A swinging steel bar leaves a robot's hull through a slot on each side, and water must not follow it in. We need a flexible seal for this passage, 120 a year.

Depths are measured inward from the slot's outer face.
- Slot in the hull: 56.2 x 21.5 mm with round ends, 12 mm deep; behind it a passage of 57 x 22 mm.
- In the slot sits a steel sleeve. From 6 to 12 mm deep it is 54.2 x 19.5 mm outside, with a groove 0.5 mm deep from 8.5 to 10.5 mm.
- Bar: 18 mm diameter from 68 to 93 mm deep. It swings 6.5° each way along the slot, about a point 163 mm deep.

The sleeve takes the bar's knocks, so the seal carries no load. It sees rain, mud and constant small movement, and a cable tie 3.6 mm wide can be used on the bar.

Movement decides where to grip the bar. At the slot it sweeps the whole opening; at 83 mm deep it moves only 80 x sin 6.5° = 9 mm each way. So the boot is a long tapered sleeve, with its mouth at the slot and its cuff from 78 to 88 mm deep.

I mould it in EPDM, which stands weather and flexes for a long time. The wall is 1.3 mm: thin enough to follow the bar, and thicker than the 1 mm gap between sleeve and hull. The mouth fills this gap from 6 to 12 mm deep and is squeezed by 0.3 mm, which seals against both metals without glue. A bead 2 mm wide snaps into the sleeve's groove and keeps the mouth from creeping inward.

The cuff is 17.6 mm inside, 0.4 mm under the bar, so it grips by itself; it is 10 mm long to give the tie a seat. The oval mouth, 56.5 x 21.8 mm, still passes along the hull's passage.

The part in FreeCAD (millimetres):

```python
"""Horn boot. Shuts the horn, and carries no load: its mouth is squeezed between ferrule and slot, and its cuff is tied on the bar, far in, where the bar moves 9 each way.

The horn is the part of the hull round the slot, and the ferrule is the steel sleeve in it. z = 0 is the slot's outer face, and depths run along -z.
HORN_X, STOP_CONE and BOOT_CUFF are measured outward from the point about which the bar swings.
"""

import math
import FreeCAD as App
import Part
from FreeCAD import Vector

HORN_X = 163
HORN_T = 12
BAR_CUFF_D = 18
BAR_NECK_D = 14
BAR_SWING = 6.5  # each way
STOP_CONE = (161, 167)  # a cone on the bar; it slopes as far as the bar swings, and so lands in the ferrule along its length
BOOT_T, BOOT_FITTED, BOOT_CUFF, BOOT_GRIP = 1.3, 1, (75, 85), 0.4  # wall, the gap that it fills, the cuff's two ends (88 and 78 deep), and how much the cuff is under the bar's diameter
FERRULE_WALL = 1.25
FERRULE_W = 17
FERRULE_SEAT = 6
BOOT_BEAD = (8.5, 2, 0.5)  # lies in a groove of the ferrule: its start under the horn's face, width, depth
FERRULE_SLOT = round(2 * STOP_CONE[1] * math.sin(math.radians(BAR_SWING)) + BAR_NECK_D * math.cos(math.radians(BAR_SWING)), 2)


def slot(length, width, z):
    """A slot's outline at height z, with its overall length along x."""
    r = width / 2
    x = length / 2 - r
    a, b = Vector(-x, -r, z), Vector(x, -r, z)
    c, d = Vector(x, r, z), Vector(-x, r, z)
    return Part.Wire([
        Part.LineSegment(a, b).toShape(),
        Part.Arc(b, Vector(x + r, 0, z), c).toShape(),
        Part.LineSegment(c, d).toShape(),
        Part.Arc(d, Vector(-x - r, 0, z), a).toShape(),
    ])


def ferrule_plan(wall, z):
    """The slot in which the bar swings, with that much round it."""
    return slot(FERRULE_SLOT + 2 * wall, FERRULE_W + 2 * wall, z)


def boot_body(inset=0):
    """A horn's boot, measured from the horn's face, or with an inset the room in it."""
    (end, cuff), d = (x - HORN_X for x in BOOT_CUFF), BAR_CUFF_D - BOOT_GRIP + 2 * (BOOT_T - inset)
    wall = FERRULE_WALL + (BOOT_FITTED + BOOT_T) / 2 - inset
    sections = [ferrule_plan(wall, z) for z in (-FERRULE_SEAT, -HORN_T)]
    sections += [slot(d + 0.2, d, z) for z in (cuff, end)]
    return Part.makeLoft(sections, True, True)


def boot_bead():
    """The ring in which the boot's bead and the ferrule's groove lie."""
    start, width, deep = BOOT_BEAD
    outer, inner = (
        Part.Face(ferrule_plan(wall, -start)).extrude(Vector(0, 0, -width))
        for wall in (FERRULE_WALL + deep, FERRULE_WALL - deep)
    )
    return outer.cut(inner)


boot = boot_body().cut(boot_body(BOOT_T))
boot = boot.fuse(boot_bead()).removeSplitter()

result = boot
Part.show(result)
```
